The 8 mm lead screw that moves the plate in a laboratory washer is held by its motor at one end; at the other, this part keeps it in line and also stops the carrier's arm at the end of its travel. Its datum is the centre of the guide bar's end, 25.4 mm wide and 12.7 mm high, with M3 threads 7 mm to each side: the screw runs 36 mm to the rear and 13.35 mm up, in a slit clip bearing 9.6 mm across with 3.09 mm between its shoulders, and the chassis lies 6.35 mm down. The arm's straight edge arrives 19.35 to 22.39 mm up with as much as 47 N; 1,000 a year are needed, for a place where buffer may drip.

A bearing, a bar end and a stop all lie square to the screw, so one flat plate serves them: 64 x 28.2 mm, laser cut from DC01 steel and zinc plated against drips. At 3.04 mm thick it leaves the clip bearing 0.05 mm of end play. The bearing's 9.6 mm seat is drilled.

The top edge is level with the top of the arm, so the arm's full thickness lands on steel, and 4.2 mm of metal remains above the bearing's hole. The worst blow comes at the plate's rear end, 43 mm from the nearer bar screw: 47 x 43 / (24.8 x 3.04² / 6) = 53 MPa. DC01 yields at 140 MPa or more.

The lower edge ends 0.5 mm above the chassis. The 3.4 mm holes would still let the plate turn on its M3 screws until its rear end sinks 48 x 0.4 / 14 = 1.4 mm and lifts the bar. So these two screws are tightened last, with the carrier run up to the plate and the lead screw turning freely: the bearing then sits at its right height, and the edge stays clear of the chassis.

CAD program (CadQuery, mm):

```python
"""Bush plate, drawn where it sits in the washer: Y to the rear, Z up.

The datum, the centre of the guide bar's end, is at (3.04, 186, 16.39); the face at x = 3.04 lies on the bar.
"""

import cadquery as cq

PLATE_T = 3.04
M3_CLEAR = 3.4
FOOT_H = 7
FLOOR = FOOT_H + PLATE_T
BAR_H = 12.7
RAIL_Y = 186
SPINDLE_Y = 222
BAR_END_YS = (-7, 7)
BUSH_D = 9.6
ARM_Z = FLOOR + BAR_H + 13
NUT_T = 12
SPINDLE_Z = ARM_Z - NUT_T / 2


def end_plate(back, top):
    front = RAIL_Y - 14
    bottom = FLOOR + 0.5
    return (
        cq.Workplane("YZ")
        .moveTo(front, bottom)
        .rect(back - front, top - bottom, centered=False)
        .extrude(PLATE_T)
        .edges("|X")
        .fillet(2)
        .pushPoints([(RAIL_Y + y, FLOOR + BAR_H / 2) for y in BAR_END_YS])
        .circle(M3_CLEAR / 2)
        .cutBlind(PLATE_T)
    )


plate = (
    end_plate(SPINDLE_Y + 14, ARM_Z + PLATE_T)
    .pushPoints([(SPINDLE_Y, SPINDLE_Z)])
    .circle(BUSH_D / 2)
    .cutBlind(PLATE_T)
)

result = plate
```
